The padded forearm shelf of a massage bed has a sewn cover. This part finishes the cover on the underside, where clients' fingers curl round the edge.

- The shelf is a plywood board, 18 thick, with its lower edge rounded. Over the cover it measures 490 x 385, with corners of R130 at the back and R240 in front.
- The cover's side strip, 1 mm thick, ends 5 mm above the cover's underside. This part is sewn to it there.
- A steel bracket, 70 wide, crosses the back edge 1.6 mm below the board. It stands on washers, the nearest 60 in from that edge.
- Oil and disinfectant get on it daily.
- 200 a year.

Only the rim of the underside is ever touched, so I cover only the rim. It is a closed band of 1 mm PU leather, like the rest of the cover, since it wipes clean. It reaches 25 mm in from the edge, enough to glue and staple to the board, and the middle stays bare.

From the board it turns up round the lower edge and meets the side strip 5 mm higher. The seam then lies on the side, not under the fingertips.

The thickness matters at the bracket. A single 1 mm layer passes through the 1.6 mm gap, where a folded hem would be pinched. The washers are 60 mm in, so the rim stays well clear of them.

It is cut flat as one ring. The rounded corners are easy to ease round, and there is no joint to open.

CAD program (build123d, mm):

```python
"""Shelf facing, drawn at its place in the bed: the shelf's middle is at x = 0, its back edge at y = 890, and the cover's underside at z = 306, with z up.

This is the finished shape. The seam allowance of 6 along the upper edge lies folded inside, and is left out: add it when cutting.
"""

import math
from types import SimpleNamespace as Sizes
from build123d import *

UP = (0, 0, 1)
LEATHER = 1
WRAP = 25
UNDER_EDGE = 5
FACE = Sizes(y=930, recess=266, deep=38, hole=130, edge=4, ring_r=17)
SHELF_PLAN = ((245, 890, 130), (245, 1275, 240))
SHELF_Z, SHELF_TOP, SHELF_EDGE = 306, 380, 22


def outline(points, plane=Plane.XZ):
    """A closed sketch through the points; a third number rounds that corner."""
    with BuildSketch(plane) as sketch:
        twice_area = sum(a[0] * b[1] - a[1] * b[0] for a, b in zip(points, [*points[1:], points[0]]))
        Polygon(*[p[:2] for p in (points if twice_area > 0 else points[::-1])], align=None)
        for x, y, r in [p for p in points if len(p) > 2]:
            fillet(sketch.vertices().sort_by_distance((x, y, 0))[0], r)
    return sketch.sketch


def both_sides(half):
    return [*half, *[(-p[0], *p[1:]) for p in half[::-1]]]


SHELF = Sizes(plan=both_sides(SHELF_PLAN), z0=SHELF_Z, z1=SHELF_TOP, edge=SHELF_EDGE, cut=0, seam=SHELF_TOP - SHELF_EDGE, face=False)


def inset_plan(points, by):
    """The outline moved inward; it runs counter-clockwise."""
    moved = []
    for before, (x, y, r), after in zip([points[-1], *points], points, [*points[1:], points[0]]):
        a, b = (Vector(x, y) - Vector(before[:2])).normalized(), (Vector(after[:2]) - Vector(x, y)).normalized()
        m, n = Vector(-a.Y, a.X), Vector(-b.Y, b.X)
        at = Vector(x, y) + (m + n) * (by / (1 + m.dot(n)))
        moved.append((at.X, at.Y, r - by * math.copysign(1, a.cross(b).Z)))
    return moved


def pad(p, inset):
    """The outside of a cushion, or with an inset what lies under its leather."""
    with BuildPart() as body:
        extrude(outline(inset_plan(p.plan, inset - p.cut), Plane.XY.offset(p.z0 + inset)), p.z1 - p.z0 - 2 * inset)
        fillet(body.edges().group_by(Axis.Z)[-1], p.edge - inset)
        if p.cut:
            extrude(outline(inset_plan(p.plan, inset), Plane.XY), 2 * p.z1, mode=Mode.INTERSECT)
        fillet(body.edges().group_by(Axis.Z)[0], UNDER_EDGE - inset)
        if p.face:
            r, hole, floor, top, low, e = FACE.recess / 2 + inset, FACE.hole / 2 + inset, p.z1 - FACE.deep - inset, p.z1 - inset, p.z0 + inset, FACE.edge
            well = [(0, low - 2), (hole, low - 2), (hole, floor), (r, floor), (r, top, e - inset), (r + e + 1, top), (r + e + 1, top + 2), (0, top + 2)]
            revolve(outline(well, Plane.XZ.offset(-FACE.y)), Axis((0, FACE.y, 0), UP), mode=Mode.SUBTRACT)
    return body.part


def bare_underside(p, z0, z1):
    """What the facing leaves open under the board."""
    with BuildPart() as bare:
        extrude(outline(inset_plan(p.plan, WRAP), Plane.XY.offset(z0)), z1 - z0)
    return bare.part


p = SHELF
z = SHELF.z0 + UNDER_EDGE
keep = Keep.BOTTOM

outer, inner, bare = pad(p, 0), pad(p, LEATHER), bare_underside(p, p.z0 - 1, p.z0 + 2)
with BuildPart() as skin:
    add(outer)
    add([inner, bare], mode=Mode.SUBTRACT)
    split(bisect_by=Plane.XY.offset(z), keep=keep)

result = skin.solids().sort_by(SortBy.VOLUME)[-1]
```
